Turning a knob on a robotic mower must raise its cutter by 40 mm in 4 mm steps within 300° of turn, and the cutter's weight must never turn it back. This piece links the two. All heights are from its underside. It stands on a fixed boss, 20 mm across, and turns on the boss's pin, 12 mm across and 10 mm high, and in a 14.4 mm hole from 86 to 95.6 mm, under an O-ring. The cutter's arm has a rounded underside 6 mm wide, crosses radially up to 20 mm from the axis, and moves from 12 to 52 mm high, pressing down with up to 23 N. A fixed drum stands 28 mm from the axis. The knob seats at 110 mm, with an 11 mm bore flattened to 8 mm and a screw from above. A leaf spring's crest of 2.4 mm radius presses up from below, 20.5 mm out and 150° round from the arm. Turning it should take under 1 Nm, but a hand may force it with 3 Nm at the ends of its travel; 30,000 a year.

A plain helix could creep under the cutter's weight. I make a stair instead: eleven level lands, 30° and 4 mm apart, joined by ramps. On a land the weight has no slope to push on.

A ramp rises 4 mm over 22°, which is 9 mm of arc at 23.5 mm radius, or 24°. With 6° for greased friction the knob needs 23 × tan 30° × 23.5 = 310 N mm. The spring's detent comes on top, and 1 Nm leaves room for it. Let go on a ramp, the knob does run back, at least to the land below, since 24° is far more than friction holds: only the lands keep a height. So the need that the weight never turns it back is missed between lands. There the weight pushes back with 23 × tan 18° × 23.5 = 176 N mm, and a brake must be added to hold it: a rubber pad on the chassis, sprung with 25 N against this piece's outer wall below the stair, which must stay free of grease. At a friction of 0.4 it drags with 25 × 0.4 × 25.5 = 255 N mm. The knob then needs 310 + 255 = 565 N mm, which still leaves the detent room under 1 Nm.

The stair is the rim of a cup 51 mm across, which clears the drum by 2.5 mm. An upright post on the rim meets the arm at both ends of travel, where 3 Nm presses them together with 3,000 / 23.5 = 128 N. Twelve notches under the base, 30° apart, take the spring's crest.

A hollow centre column runs on the pin below and in the hole above, and ends in a flatted spigot for the knob. Acetal slides well. Everything over the stair is open upward, so the mould needs no slides.

The part in CadQuery (millimetres):

```python
"""Height cam. A helical stair: the cutter's weight rests on a level land at each step, and can't turn it. A post ends its travel both ways, and the detent has a notch for each step under its base.
Stair, pivot, journal and seal run in PTFE-filled silicone grease.
The underside lies at z = 128. The cam is drawn at mid-travel, with the cutter's arm toward +x."""

import math
import cadquery as cq

CUT_RANGE = 20
TRIM_WALL = 2.5
DRAFT = 1
FINE_DRAFT = 0.6
PILOT = 3.3
CORNER = 1
END_PLAY = 0.6
TRIM_COVE = TRIM_WALL / 2
COLLAR_Z = 226
ARM_WIDE = 6
ARM_Z = 163
CAM_R = (22, 25)
CAM_Z = 128
CAM_TURN = 150
CAM_STEPS = 10
CAM_LAND = 8
JOURNAL_D = 14
SPIGOT_D = 11
DIAL_TOP = 240.5
LEAF_T = 0.46
LEAF_R = 1.9
LEAF_AT = 20.5
DETENT_DEEP = 1.2


def tan(degrees):
    return math.tan(math.radians(degrees))


def cos(degrees):
    return math.cos(math.radians(degrees))


def sin(degrees):
    return math.sin(math.radians(degrees))


def pin(d, z0, z1, draft=FINE_DRAFT):
    """A round boss or core pin that is d across at z0 and narrows toward z1 by its draft."""
    high = abs(z1 - z0)
    way = cq.Vector(0, 0, math.copysign(1, z1 - z0))
    return cq.Workplane(obj=cq.Solid.makeCone(d / 2, d / 2 - high * tan(draft), high, cq.Vector(0, 0, z0), way))


def pilot(z0, z1, d=PILOT):
    """A cored hole for a thread-forming screw, with its mouth at z0."""
    return pin(d + 0.1, z0, z1)


def flatted(d, flats, z0, z1, draft):
    """A pin with two flats across x."""
    block = cq.Workplane("XY", origin=(0, 0, z0)).rect(flats, 2 * d).extrude(z1 - z0, taper=draft)
    return pin(d, z0, z1, draft).intersect(block)


DIAL_Z = COLLAR_Z + END_PLAY
DIAL_SEAT = DIAL_TOP - TRIM_WALL


def over_ramp(start, end):
    """The room over a stretch of the cam, between two pairs of angle and height."""
    middle = [(a + b) / 2 for a, b in zip(start, end)]
    rails = [
        cq.Edge.makeThreePointArc(*(cq.Vector(r * cos(a), r * sin(a), z) for a, z in (start, middle, end)))
        for r in (CAM_R[0] - 2, CAM_R[1] + 2)
    ]
    return cq.Solid.extrudeLinear(cq.Face.makeRuledSurface(*rails), cq.Vector(0, 0, 70))


(inner, outer), top = CAM_R, ARM_Z + CUT_RANGE + 9
steps = [(CAM_TURN * share, ARM_Z - ARM_WIDE / 2 + CUT_RANGE * share) for share in (2 * k / CAM_STEPS - 1 for k in range(CAM_STEPS + 1))]
lands = [(angle + side * CAM_LAND / 2, z) for angle, z in steps for side in (-1, 1)]
stair = [(-CAM_TURN - 16, steps[0][1]), *lands[1:-1], (CAM_TURN + 16, steps[-1][1])]
apex = ARM_WIDE / 2 / sin(CAM_TURN)
post_z = steps[0][1] - 5
post = (
    cq.Workplane("XY", origin=(0, 0, post_z))
    .polyline([(-apex, 0), (-apex + 40 * cos(CAM_TURN), 40 * sin(CAM_TURN)), (-apex + 40 * cos(CAM_TURN), -40 * sin(CAM_TURN))])
    .close()
    .extrude(top + 1 - post_z, taper=FINE_DRAFT)
)
rooms = [over_ramp(*stretch).cut(post.val()) for stretch in zip(stair, stair[1:])]
journal = pin(JOURNAL_D + 0.2, COLLAR_Z - 13, DIAL_Z).faces(">Z").edges().fillet(CORNER)
floor_z = CAM_Z + 3.5

cam = (
    pin(2 * outer + 1, CAM_Z, top)
    .cut(pin(2 * inner - 0.6, floor_z, top + 1, -FINE_DRAFT))
    .cut(cq.Workplane("XY").newObject(rooms))
    .union(pin(18.6, CAM_Z + 1, COLLAR_Z - 12 - END_PLAY))
    .union(journal)
    .union(flatted(SPIGOT_D, SPIGOT_D - 3, COLLAR_Z, DIAL_SEAT, FINE_DRAFT))
)
cam = (
    cam.edges(cq.selectors.BoxSelector((-30, -30, floor_z - 0.1), (30, 30, floor_z + 0.1), boundingbox=True))
    .fillet(TRIM_COVE)
    .cut(pin(12.4, CAM_Z, COLLAR_Z - 15))
    .cut(pin(8, COLLAR_Z - 16, COLLAR_Z - 3, DRAFT))
    .cut(pilot(DIAL_SEAT + 1, DIAL_SEAT - 12))
)

notches = 360 * CAM_STEPS // (2 * CAM_TURN)
notch = (
    cq.Workplane("YZ", origin=(LEAF_AT - 5, 0, CAM_Z + DETENT_DEEP - LEAF_R - LEAF_T))
    .circle(LEAF_R + LEAF_T)
    .extrude(outer + 2 - (LEAF_AT - 5))
)
for k in range(notches):
    cam = cam.cut(notch.rotate((0, 0, 0), (0, 0, 1), 360 / notches * k))

result = cam
```
